The piston separates the two chambers of an air cylinder and carries a ring magnet for outside sensors. It runs in an anodised aluminium bore of 40 mm and must never touch it. Measure from the rear face; the front face is at 28.5 mm. A 10.96 mm steel stub passes through. A sleeve with an 18 mm end face and an 11 mm bore bears on each side, and the nut clamps the stack at 7.5 kN. A flat rubber buffer, 34 mm across, also lies on each face and passes on up to 3.6 kN when it lands.

It has to hold these bought rings: two lip seals 40 x 32 x 3.25, a split guide ring 40 x 37 x 8, a split magnet 38 x 32 x 4, and an O-ring 10.5 x 1.5 against leakage along the stub. Pressure is 10 bar from either side. Yearly need: 20,000.

Four grooves and a bore that must share one axis make this a turned part. All are cut in one chucking from 6061-T6 bar, which is light, carries the clamp load and doesn't shunt the magnet's field.

The rim is 39.2 mm, 0.4 mm clear of the bore all round, so only the guide ring and seals touch. The lip seals go in 3.5 mm grooves near the ends, behind 2 mm lands, where each faces its own chamber. Magnet and guide ring lie between them, with 0.1 mm of play on each side.

The bore is 11 mm for the stub. At the front face a recess 13.3 mm across and 2.1 mm deep holds the O-ring. It squeezes the 1.5 mm cord to 1.17, about 22%. The sleeve covers the recess and still bears on about 105 mm² outside its chamfer, or 71 MPa clamped and 106 with the landing added. Both rims are chamfered to enter the barrel.

CAD program (CadQuery, mm):

```python
"""Piston."""

import cadquery as cq

BORE, STROKE = 40, 100
TRAVEL = STROKE + 0.5  # the stroke may come out long, never short
LENGTH = 105 + STROKE  # between the mounting faces
EDGE = 0.5
CAP_L = 27
SPIGOT_L = 8
BARREL_L = LENGTH - 2 * CAP_L
BUFFER_T = 3
PISTON_D, PISTON_L, PISTON_BORE = 39.2, BARREL_L - 2 * (SPIGOT_L + BUFFER_T) - TRAVEL, 11
LIP_GROOVE_D = 32
LIP_GROOVE_W = 3.5
LAND = 2
MAGNET_BORE = 32
MAGNET_W = 4
MAGNET_Z = 7.5
BAND_BORE = 37
BAND_W = 8
BAND_Z = 13.3
SIDE_PLAY = 0.1
STUB_GLAND_D, STUB_GLAND_W = 13.3, 2.1
PISTON_GROOVES = [  # diameter, start, width
    (LIP_GROOVE_D, PISTON_L - LAND - LIP_GROOVE_W, LIP_GROOVE_W),
    (BAND_BORE, BAND_Z - SIDE_PLAY, BAND_W + 2 * SIDE_PLAY),
    (MAGNET_BORE, MAGNET_Z - SIDE_PLAY, MAGNET_W + 2 * SIDE_PLAY),
    (LIP_GROOVE_D, LAND, LIP_GROOVE_W),
]
PISTON_EDGE = [(PISTON_D - 2 * EDGE, 0), (PISTON_D, 2 * EDGE)]
PISTON_RIM = [(d, PISTON_L - z) for d, z in PISTON_EDGE] + PISTON_EDGE[::-1]
PISTON_SEAT = [(STUB_GLAND_D + EDGE, PISTON_L), (STUB_GLAND_D, PISTON_L - EDGE), (STUB_GLAND_D, PISTON_L - STUB_GLAND_W)]


def turned(contour):
    """All that lies between a contour and the axis."""
    section = [(0, contour[0][1]), *contour, (0, contour[-1][1])]
    return (
        cq.Workplane("XZ")
        .polyline([(d / 2, z) for d, z in section])
        .close()
        .revolve(360, (0, 0, 0), (0, 1, 0))
    )


def band(inner, outer, z, width):
    return cq.Workplane("XY", origin=(0, 0, z)).circle(outer / 2).circle(inner / 2).extrude(width)


piston = turned(PISTON_RIM).faces(">Z").workplane(origin=(0, 0, 0)).hole(PISTON_BORE)
piston = piston.cut(turned(PISTON_SEAT))
for d, z, width in PISTON_GROOVES:
    piston = piston.cut(band(d, BORE, z, width))

result = piston
```
